Between a pipe camera's body and the collar it rolls on sits a back plate. It centres one on the other for a fine gear pair, and seals toward the collar. Datum: the roll axis; y sideways, z up.
- Collar, behind: 38 mm spigot that passes through; 64 mm flange; M3 screws at (±26.5, 0) and (0, ±28), which run on into the body.
- Body, ahead: 60 mm wide, with a seal groove of its own round a 42 × 46 mm room; 3 mm dowels at (0, ±38), 3.5 mm proud.
- Fork cheeks, beside the body: their ends reach y ±42, and one has a wire passage, sealed by a bonded plug in its mouth, that must stay covered.
- Outline of both: 94 mm round, flats at z ±45.

Water to 10 m, knocks and hands. 200 a year, visible, in the camera's colour.

Gear centres depend on this plate, so bore and dowel holes are cut to fit: 38.04 mm on the collar's spigot, and two reamed 3.02 mm holes for the body's dowels. Screws pass through with clearance and locate nothing.

It is 4 mm thick, milled from aluminium plate and anodised. An O-ring groove 1.5 mm deep, at 22 mm radius in the rear face, leaves 2.5 mm of metal behind it. At that radius it lies between the bore and the screws, so no screw hole needs a seal. The front face stays flat, as the body's O-ring bears on it.

The outline follows the 94 mm barrel and its flats, and is cut at y ±42, flush with the cheeks. So it covers their ends and the wire passage. The rear edge has a bevel of 1.5 mm against knocks.

CAD program (OpenSCAD, mm):

```openscad
// Camera back.

$fn = 192;

SIDES = [1, -1];  // left, right
CLEAR_M3 = 3.4;
LEAD_IN = 0.5;
GROOVE_W = 2.7;
GROOVE_DEEP = 1.5;
DOWEL_FIT = 0.02;  // a dowel's hole is so much under size in the piece that keeps it, and so much over in the other
BODY_R = 47;
BACK_T = 4;
// the barrel has a flat above and below, and its rear edge is bevelled
BODY_TOP = 45;
BACK_EDGE = 1.5;
SPIGOT_R = 19;
BACK_DOWELS = [for (t = SIDES) [0, t * 38]];
COLLAR_RING_R = 22;
CHEEK_FLAT_Y = 42;
COLLAR_SCREWS = [[26.5, 0], [-26.5, 0], [0, 28], [0, -28]];
eps = 0.01;

// Drilled holes.
module drilled(points, d, depth) {
    for (p = points)
        translate([p[0], p[1], -eps])
            cylinder(d = d, h = depth + 2 * eps);
}

// Bored H7 seat with a lead-in.
module seat(d, depth, lead = LEAD_IN) {
    rotate_extrude()
        polygon([
            [0, -eps],
            [d / 2 + lead + eps, -eps],
            [d / 2, lead],
            [d / 2, depth + eps],
            [0, depth + eps]
        ]);
}

module round_groove(r) {
    translate([0, 0, -eps])
        linear_extrude(GROOVE_DEEP + eps)
            difference() {
                circle(r + GROOVE_W / 2);
                circle(r - GROOVE_W / 2);
            }
}

// The round body, bevelled at its rear edge.
module bevelled_round(r, h, edge) {
    rotate_extrude()
        polygon([[0, 0], [r - edge, 0], [r, edge], [r, h], [0, h]]);
}

// The flats of the body, bevelled likewise.
module bevelled_block(w, l, h, edge) {
    small = [w - 2 * edge, l - 2 * edge];
    hull() {
        linear_extrude(edge, scale = [w / small[0], l / small[1]])
            square(small, center = true);
        translate([0, 0, edge])
            linear_extrude(h - edge)
                square([w, l], center = true);
    }
}

module camera_barrel() {
    intersection() {
        bevelled_round(BODY_R, BACK_T, BACK_EDGE);
        bevelled_block(2 * CHEEK_FLAT_Y, 2 * BODY_TOP, BACK_T, BACK_EDGE);
    }
}

module back() {
    difference() {
        camera_barrel();
        seat(2 * SPIGOT_R + 0.04, BACK_T);
        round_groove(COLLAR_RING_R);
        drilled(COLLAR_SCREWS, CLEAR_M3, BACK_T);
        drilled(BACK_DOWELS, 3 + DOWEL_FIT, BACK_T);
    }
}

// drawn flat with the rear face down, then stood up facing +x
rotate([90, 0, 90])
    back();
```
